Design the holder between a small glue valve and the robot's tool plate. Operators take the valve off for cleaning, so it must come away with screws reached from the right-hand side and go back in the same place, with the holder left on the plate.

Datum: valve's axis x 0, its flat back y 0 (y towards the tool plate), underside of its air body z 0. The air body is 22 wide and 48 high, with M4 threads in its right side at y -4.5, z 7 and 38.5. The fluid chamber below it is as wide, but its back is at y -8, down to z -32.

The tool plate has M4 threads at x 0, z -18 and 30, and 4 mm dowels at z -30 and 42, standing out 5 mm. Keep the valve within 10 mm of it. If the tip runs into the work, the valve is pushed up with 120 N. 300 a year.

To come back to the same place, the valve needs a stop in each direction. The bracket gives it three: a back plate to lie against, a leg on the right, and a ledge under the air body. Two M4 screws through the leg hold it, and in a collision each takes 60 N of the push.

The back plate is 6.35 mm thick. That covers the dowels' 5 mm, and lets the plate's screw heads sink 2.6 mm, so the valve lies flat over them. One dowel enters a round hole, the other a slot along z.

The leg is 4 mm thick and reaches 9 mm forward, twice the distance to the valve's threads. The ledge is 6 mm deep, which leaves 2 mm to the chamber's back.

I mill it from 6061-T6 flat bar. Back, leg, ledge and dowel holes are all cut from the front in one set-up, so the valve's place doesn't depend on a second clamping.

CAD program (CadQuery, mm):

```python
"""Valve bracket. The valve stands on the ledge, lies against the back and is screwed to the leg."""

import cadquery as cq

CLEAR = {3: 3.4, 4: 4.5, 5: 5.5, 6: 6.6, 8: 9}
COUNTERBORE = {3: 6.2, 4: 8, 5: 10, 6: 11}
DOWEL_SEAT = 4.02
DOWEL_SLOT = 5.5
THIN_PLATE = 6.35
VALVE_W = 22
VALVE_H = 48
VALVE_BACK = 19
VALVE_SCREWS = [(14.5, 7), (14.5, 38.5)]
BRACKET_SCREWS, BRACKET_DOWELS, BRACKET_LOW, BRACKET_SEAT, BRACKET_LEG, BRACKET_LEDGE = [(0, -18), (0, 30)], [(0, -30), (0, 42)], -36, 3.75, (4, 9), (13, 6, 4)

half, (leg, reach), (wide, deep, thick) = VALVE_W / 2, BRACKET_LEG, BRACKET_LEDGE
hole, slot = BRACKET_DOWELS
front = cq.Workplane("XZ")
side = cq.Workplane("YZ", origin=(half + leg, 0, 0))

back_and_leg = (
    cq.Workplane("XY", origin=(0, 0, BRACKET_LOW))
    .polyline([
        (-half, 0),
        (half, 0),
        (half, -reach),
        (half + leg, -reach),
        (half + leg, THIN_PLATE),
        (-half, THIN_PLATE),
    ])
    .close()
    .extrude(VALVE_H - BRACKET_LOW)
)
ledge = cq.Workplane("XY", origin=(-half, -deep, -thick)).box(wide, deep, thick, centered=False)

bracket = (
    back_and_leg.union(ledge)
    .copyWorkplane(side)
    .pushPoints([(y - VALVE_BACK, z) for y, z in VALVE_SCREWS])
    .hole(CLEAR[4], leg)
    .copyWorkplane(front)
    .pushPoints(BRACKET_SCREWS)
    .cboreHole(CLEAR[4], COUNTERBORE[4], THIN_PLATE - BRACKET_SEAT, THIN_PLATE)
    .copyWorkplane(front)
    .pushPoints([hole])
    .hole(DOWEL_SEAT, THIN_PLATE)
    .copyWorkplane(front)
    .pushPoints([slot])
    .slot2D(DOWEL_SLOT, DOWEL_SEAT, 90)
    .cutBlind(-THIN_PLATE)
)

result = bracket
```
